A front derailleur is clamped to a bicycle's seat tube. Its body forms one half of the clamp; this part is the other half and must swing open so that the unit goes onto a finished frame.

Positions are from the tube's axis, with x toward the clamp bolt and y toward this part's side.

- Tube: 28.6 mm diameter, thin steel.
- Hinge: a 4 mm pin parallel to the tube at x = −20.6, held in a fork of the body with a slot 8.4 mm wide, centred on the band's height. The fork's cheeks reach 6 mm from the pin toward this part.
- Bolt: M5 × 18 along y at x = 22, with a washer 9 mm across and 1 mm thick. The body's tapped face is at y = −2.5, with 10 mm of thread. A gap must stay there.
- Bolt torque 5 N·m, about 5 kN of pull.
- Rain and road salt; visible, so it needs a good finish.
- Low mass.
- 20,000 a year.

The bolt's 5 kN acts 22 mm from the tube's axis, which makes 110 N·m. At the band's mean radius of 16.2 mm that is 6.8 kN of tension. The band is 3.9 mm thick and 12 mm high, about 43 mm² after draft and rounding, so it sees roughly 160 MPa. Forged 6061-T6 yields at about 275 MPa and is light.

It is forged along the tube's axis, with 3° of draft from a parting at mid-height. The bore, tongue and ear are then milled, and the piece is polished and anodised.

The tongue is 8 mm wide, which leaves 0.4 mm of play in the fork. The hinge carries 5.3 kN, or 167 MPa of bearing on the 4 mm pin. The tongue's hole is 4.2 mm, so it turns freely.

The ear is 6.5 mm thick under a flat 10 mm spot face for the washer. Its inner face lies at y = 0, which leaves a 2.5 mm gap that stays open when the band grips the tube. A 5.5 mm hole takes up the play at the hinge.

CAD program (FreeCAD, mm):

```python
"""Strap."""

import FreeCAD as App
import Part
from FreeCAD import Vector
from math import acos, atan2, cos, degrees, hypot, radians, sin, sqrt, tan

DRAFT, STOCK, FORGED_R = 3, 1.1, 1
SLOPE = tan(radians(DRAFT))
TUBE_D = 28.6
BAND_R = 18.2
BAND_H = 12
BAND_EDGE = 1.5
BOLT_AT = 22
BOLT_HOLE = 5.5
EAR_R = 6.2
EAR_T = 6.5
SPOT_D = 10
HINGE_D = 4
KNUCKLE_R = 6
TONGUE = 8
HINGE_AT, HINGE_ROOM = -(TUBE_D / 2 + KNUCKLE_R + 0.3), KNUCKLE_R + 0.5  # the knuckle turns clear of the tube
TONGUE_HOLE = HINGE_D + 0.2
CORNER_R = 2

ORIGIN = Vector(0, 0, 0)
Y_AXIS = Vector(0, 1, 0)
Z_AXIS = Vector(0, 0, 1)


def on_circle(radius, angle, centre=ORIGIN):
    """Point at that angle on a circle."""
    return centre + Vector(radius * cos(radians(angle)), radius * sin(radians(angle)), 0)


def direction(vector):
    """Angle of a vector in plan."""
    return degrees(atan2(vector.y, vector.x))


def half_band(start, end, height):
    """Plan of one half of the clamp as forged, drafted in to that height: the band thickens along tangents to its knuckle and to the root of its bolt boss."""
    root = (BOLT_AT + 1, end)
    neck = 180 - degrees(acos((BAND_R - KNUCKLE_R) / -HINGE_AT))
    gusset = degrees(atan2(root[1], root[0]) + acos(BAND_R / hypot(*root)))
    hinge = Vector(HINGE_AT, 0, 0)
    bore = TUBE_D / 2 - STOCK

    # straight flank from the knuckle to the bore
    heel = Vector(HINGE_AT + KNUCKLE_R, 0, 0)
    along = (Vector(-10, 8, 0) - heel).normalize()
    across = Vector(along.y, -along.x, 0)
    flank = direction(across)

    # every corner but the tangent points of the band and the knuckle
    offset = (heel - hinge).dot(across) + CORNER_R
    from_hinge = across * offset + along * sqrt((KNUCKLE_R + CORNER_R) ** 2 - offset**2)
    offset = heel.dot(across) - CORNER_R
    bore_left = across * offset - along * sqrt((bore + CORNER_R) ** 2 - offset**2)
    low = start + CORNER_R
    bore_right = Vector(sqrt((bore + CORNER_R) ** 2 - low**2), low, 0)
    tip = root[0] - CORNER_R
    high = (BAND_R - CORNER_R - tip * cos(radians(gusset))) / sin(radians(gusset))

    # centre, radius, first and last angle; hollow arcs run clockwise
    arcs = [
        (ORIGIN, BAND_R, gusset, neck),
        (hinge, KNUCKLE_R, neck, 360 + direction(from_hinge)),
        (hinge + from_hinge, CORNER_R, 180 + direction(from_hinge), 180 + flank),
        (bore_left, CORNER_R, flank, direction(bore_left) - 180),
        (ORIGIN, bore, direction(bore_left), direction(bore_right)),
        (bore_right, CORNER_R, 180 + direction(bore_right), 270),
        (Vector(tip, low, 0), CORNER_R, 270, 360),
        (Vector(tip, high, 0), CORNER_R, 0, gusset),
    ]
    inset = height * SLOPE
    lift = Vector(0, 0, height)
    points = []
    for centre, radius, first, last in arcs:
        radius += -inset if last > first else inset
        points.append(
            [on_circle(radius, a, centre) + lift for a in (first, (first + last) / 2, last)]
        )
    edges = []
    for arc, following in zip(points, points[1:] + points[:1]):
        edges.append(Part.Arc(*arc).toShape())
        if (following[0] - arc[2]).Length > 1e-5:
            edges.append(Part.LineSegment(arc[2], following[0]).toShape())
    return Part.Wire(edges)


def bolt_boss(radius, start, end):
    """A forged boss round the clamp bolt, in the clamp's frame."""
    barrel = Part.makeCylinder(radius, 40, Vector(BOLT_AT, -20, 0), Y_AXIS)
    profile = Part.makePolygon([
        Vector(0, start, 0),
        Vector(0, end, 0),
        Vector(0, end - 10 * SLOPE, 10),
        Vector(0, start + 10 * SLOPE, 10),
        Vector(0, start, 0),
    ])
    half = Part.Face(profile).extrude(Vector(2 * BOLT_AT, 0, 0)).common(barrel).Solids[0]
    half = half.makeFillet(FORGED_R, [e for e in half.Edges if isinstance(e.Curve, Part.Ellipse)])
    return half.fuse(half.mirror(ORIGIN, Z_AXIS))


def forge_strap():
    """The forging, drawn up and down from the parting at z = 0."""
    half = Part.makeLoft(
        [half_band(0.5, EAR_T, 0), half_band(0.5, EAR_T, BAND_H / 2)], True, True
    )
    top = max(half.Faces, key=lambda f: f.CenterOfMass.z)
    half = half.makeFillet(BAND_EDGE, top.Edges)
    band = half.fuse(half.mirror(ORIGIN, Z_AXIS))
    boss = bolt_boss(EAR_R, -STOCK - EAR_R * SLOPE, EAR_T + 0.5 + EAR_R * SLOPE)
    return band.fuse(boss).removeSplitter()


strap = forge_strap().cut(Part.makeCylinder(TUBE_D / 2, 2 * BAND_H, Vector(0, 0, -BAND_H)))

# tongue
for z in (TONGUE / 2, -TONGUE / 2 - BAND_H):
    strap = strap.cut(
        Part.makeBox(20, 2 * HINGE_ROOM, BAND_H, Vector(HINGE_AT - 10, -HINGE_ROOM, z))
    )
strap = strap.cut(
    Part.makeCylinder(TONGUE_HOLE / 2, 2 * BAND_H, Vector(HINGE_AT, 0, -BAND_H))
)

# inner face of the ear
strap = strap.cut(Part.makeBox(20, 10, 20, Vector(BOLT_AT - 10, -10, -10)))

# bolt hole, with a spot face that also clears the gusset above it
strap = strap.cut(Part.makeCylinder(SPOT_D / 2, 11, Vector(BOLT_AT, EAR_T, 0), Y_AXIS))
strap = strap.cut(Part.makeCylinder(BOLT_HOLE / 2, 20, Vector(BOLT_AT, EAR_T - 10, 0), Y_AXIS))

result = strap.removeSplitter()
Part.show(result)
```
